Four of these carry a flat aluminium ring that turns by hand through 54° above a drone's deck, and they also stop it at both ends. Measured from the ring's axis and the deck's top face, the ring is 3 mm thick, its edges are chamfered 0.3 mm on both faces, its underside is 7.5 mm up and its inner edge is at 154 mm radius. Between the guides' tracks, tabs reach in to 150 mm; they must strike the guide's sides, which stand 26 mm apart, with up to 90 N. The deck, 2.5 mm thick, has 3.4 mm holes at (125, 0) and (137, ±8) mm. Links sweep 17.5 mm above the deck. The guides run dry outdoors, and the yearly need is 1,200.

A ring sliding dry on its guides suggests acetal, which needs no grease. I mill it, and a disc cutter makes the track.

The track is 3.3 mm high and its floor lies at 153.7 mm radius, so the ring has 0.3 mm of play both ways. A shelf reaches out to 166 mm under the ring, and a lip to 162 mm covers it by 8 mm. The whole guide is 14 mm high, 3.5 mm below the links.

The flanks are straight and 26 mm apart. A tab meets 3.7 mm of flank over the 2.4 mm between its chamfers, so 90 N gives about 10 MPa, which acetal bears. Inboard, the guide drops to a 4 mm tail with three M3 clearance holes, where the screw heads lie clear of the ring.

The model, in CadQuery:

```python
"""Ring guide."""

import cadquery as cq


def both(value):
    return (-value, value)


CLEAR = {3: 3.4, 4: 4.5, 5: 5.5}
TOP_T = 2.5
FLOOR_Z, PLATE_GAP = 446, 52
ROOF_Z = FLOOR_Z + PLATE_GAP
DECK_Z = ROOF_Z + TOP_T
RING_RI = 154
RING_T = 3
RING_Z = 508
GUIDE_W, GUIDE_R, GUIDE_TAIL_T, GUIDE_HEAD_R, GUIDE_LIP_R, GUIDE_H = 26, (119, 166), 4, 143, 162, 14
GUIDE_SCREWS, GUIDE_PLAY = [(125, 0), (137, -8), (137, 8)], 0.3


def level(z):
    return cq.Workplane("XY", origin=(0, 0, z))


(tail, toe), half, seat = GUIDE_R, GUIDE_W / 2, RING_Z - DECK_Z

guide = (
    cq.Workplane("XY")
    .polyline([(tail, -5), (tail + 13, -half), (toe, -half), (toe, half), (tail + 13, half), (tail, 5)])
    .close()
    .extrude(GUIDE_H)
    .edges("|Z and (not >X)")
    .fillet(4)
    .edges("|Z and >X")
    .fillet(2)
)
guide = guide.cut(level(GUIDE_TAIL_T).rect(2 * GUIDE_HEAD_R, 2 * GUIDE_W).extrude(GUIDE_H))
guide = guide.cut(level(seat).circle(2 * toe).circle(RING_RI - GUIDE_PLAY).extrude(RING_T + GUIDE_PLAY))
guide = guide.cut(
    level(seat).center(GUIDE_LIP_R, 0).box(toe - tail, 2 * GUIDE_W, GUIDE_H, centered=(False, True, False))
)
guide = guide.cut(level(GUIDE_H).pushPoints([(GUIDE_HEAD_R, y) for y in both(6)]).box(2 * GUIDE_W, 7, 2))
guide = guide.cut(level(GUIDE_TAIL_T).pushPoints(GUIDE_SCREWS).circle(CLEAR[3] / 2).extrude(-GUIDE_TAIL_T))

result = guide
```
